The robot's right arm has a steel core that carries the food. You design the painted skin over its top, back and underside. It takes only knocks.

From the shoulder's axis, six lips of the inner cover take 2.9 mm tapping screws through your skin. Their heads sit at (ahead, up, in mm): 225, −4 and 137, +1 on top, falling 3 degrees forward; 52, +29, falling 21 degrees; −16, +43, tilted 20 degrees back; underneath 49, −56, falling 11 degrees, and 206, −68, nearly level.

The cover's face is 248 mm from the robot's middle and the screws 256. The outer panel, 1.2 mm thick, lies 320 mm out at the shoulder and closes in by 1.9 degrees forward. An 86 mm ring sits round the shoulder's axis against the cover. In front, a wrist block 59.2 mm high enters 13 mm; the skin ends square to the forearm, 244 mm ahead. There the block's middle is 36 mm below the shoulder's axis, and it falls 3 degrees forward with the forearm. 120 a year.

The screw points lie on straight runs, with a round about the shoulder, so one strip of sheet can follow them all. That suits laser cutting and bending: 1.2 mm DC01, rolled round the back and creased once on top and once below, with 3 mm inside radii.

The rear screw lies 46 mm from the shoulder's axis, so the round gets that radius. Inside it is 44.8 mm, which clears the 43 mm radius of the ring. In front the skin is 59.6 mm high inside, and the wrist block slides in with 0.2 mm above and below.

The strip is about 73 mm wide at the back and 63 mm in front, because the outer panel closes in. That edge is cut to meet the panel, which is welded on and ground flush before painting. The inner edge stands 0.5 mm past the cover's face, so the cover's rim lies inside it. Six 3.4 mm holes leave the screws some play.

The part in CadQuery (millimetres):

```python
"""Right arm skin, in its place on the robot: z is up from the floor, ahead is -y, and x = 0 is the robot's middle.
The shoulder's axis lies at y = 0, z = 720. The skin is drawn for the left arm (+x) and mirrored to the right (-x)."""

import math
import cadquery as cq
from cadquery import Vector

CLEAR = {2.2: 2.4, 2.9: 3.4, 3: 3.4, 4: 4.5, 5: 5.5, 6: 6.6, 8: 9}  # ISO 273 clearance holes
BOND = 0.1  # gap to the outer panel, closed by the weld
SHOULDER_Z = 720
SHOULDER_R = 46
ARM_X0, ARM_X1, ARM_TAPER, SKIN_T, SKIN_LIP = 248, 320, 1.9, 1.2, 0.5
UPPER_ARM = 128
UPPER_DIP = 13.5
FORE_DIP = 3
CUFF, CUFF_HALF, CREASE, KINK, CREASE_R = 120, 31, -3, 40, 3  # along and across the forearm
SKIN_SCREW_X = 256


def sin(degrees):
    return math.sin(math.radians(degrees))


def cos(degrees):
    return math.cos(math.radians(degrees))


UPPER_WAY, FORE_WAY = Vector(0, -cos(UPPER_DIP), -sin(UPPER_DIP)), Vector(0, -cos(FORE_DIP), -sin(FORE_DIP))
SHOULDER = Vector(0, 0, SHOULDER_Z)
ELBOW = SHOULDER + UPPER_WAY * UPPER_ARM
FOREARM = cq.Plane(ELBOW, (1, 0, 0), FORE_WAY)  # z runs to the hand, y is up


def seat(point, up):
    """The place of a part whose z points along up, x outward."""
    return cq.Plane(point, (1, 0, 0), up)


def bore(body, places, d, deep, above=1):
    """Holes that go down from each place."""
    for place in places:
        body = body.cut(cq.Workplane(place).workplane(offset=-deep).circle(d / 2).extrude(deep + above))
    return body


def on_forearm(along, up, x=0):
    return FOREARM.toWorldCoords((x, up, along))


def touch(point, way):
    """Where a line from the point touches the round of the shoulder."""
    reach = point - SHOULDER
    angle = math.degrees(math.atan2(reach.z, reach.y) + way * math.acos(SHOULDER_R / reach.Length))
    return SHOULDER + Vector(0, cos(angle), sin(angle)) * SHOULDER_R


ARM_CREASE, ARM_KINK = on_forearm(CREASE, CUFF_HALF), on_forearm(CREASE, -KINK)
ARM_TOP_END, ARM_LOW_END = on_forearm(CUFF, CUFF_HALF), on_forearm(CUFF, -CUFF_HALF)
ARM_TOP_START, ARM_LOW_START = touch(ARM_CREASE, -1), touch(ARM_KINK, 1)
ARM_OUTSIDE = cq.Plane((ARM_X1, 0, 0), (sin(ARM_TAPER), cos(ARM_TAPER), 0), (cos(ARM_TAPER), -sin(ARM_TAPER), 0))


def skin_seat(a, b, share):
    """A screw's place on the skin between two corners, going round over the top: z out of the skin, x outward."""
    return seat(a + (b - a) * share + Vector(SKIN_SCREW_X, 0, 0), Vector(1, 0, 0).cross(b - a))


CROWN_WAY = Vector(0, sin(20), cos(20))
SKIN_SEATS = [skin_seat(ARM_TOP_END, ARM_CREASE, 0.17), skin_seat(ARM_TOP_END, ARM_CREASE, 0.89), skin_seat(ARM_CREASE, ARM_TOP_START, 0.67),
              seat(SHOULDER + CROWN_WAY * SHOULDER_R + Vector(SKIN_SCREW_X, 0, 0), CROWN_WAY),
              skin_seat(ARM_LOW_START, ARM_KINK, 0.45), skin_seat(ARM_KINK, ARM_LOW_END, 0.7)]


def flat(p):
    return (p.y, p.z)


def round_ends(before, corner, after, r):
    """Where the round of a corner starts and ends, in (y, z)."""
    way_in, way_out = (corner - before).normalized(), (after - corner).normalized()
    reach = r * math.tan(way_in.getAngle(way_out) / 2)
    return flat(corner - way_in * reach), flat(corner + way_out * reach)


def arm_side_view(beyond=0):
    """The arm's outline in (y, z), running on beyond the cuff."""
    top, low = [end + (end - corner).normalized() * beyond for end, corner in ((ARM_TOP_END, ARM_CREASE), (ARM_LOW_END, ARM_KINK))]
    crease_in, crease_out = round_ends(ARM_TOP_START, ARM_CREASE, top, CREASE_R)
    kink_in, kink_out = round_ends(low, ARM_KINK, ARM_LOW_START, CREASE_R + SKIN_T)
    return (
        cq.Workplane("YZ")
        .workplane(offset=ARM_X0 - SKIN_LIP)
        .moveTo(*flat(ARM_TOP_START))
        .lineTo(*crease_in)
        .tangentArcPoint(crease_out, relative=False)
        .lineTo(*flat(top))
        .lineTo(*flat(low))
        .lineTo(*kink_in)
        .tangentArcPoint(kink_out, relative=False)
        .lineTo(*flat(ARM_LOW_START))
        .threePointArc((SHOULDER_R, SHOULDER_Z), flat(ARM_TOP_START))
        .close()
    )


def make_left_arm_skin():
    width = ARM_X1 - ARM_X0 + 5
    skin = arm_side_view().extrude(width)
    skin = skin.cut(arm_side_view(5).offset2D(-SKIN_T).extrude(width))
    outside = cq.Workplane(ARM_OUTSIDE).workplane(offset=-SKIN_T - BOND).rect(2000, 2000).extrude(50)
    return bore(skin.cut(outside), SKIN_SEATS, CLEAR[2.9], 2 * SKIN_T)


def make_right_arm_skin():
    return make_left_arm_skin().mirror("YZ")


result = make_right_arm_skin()
```
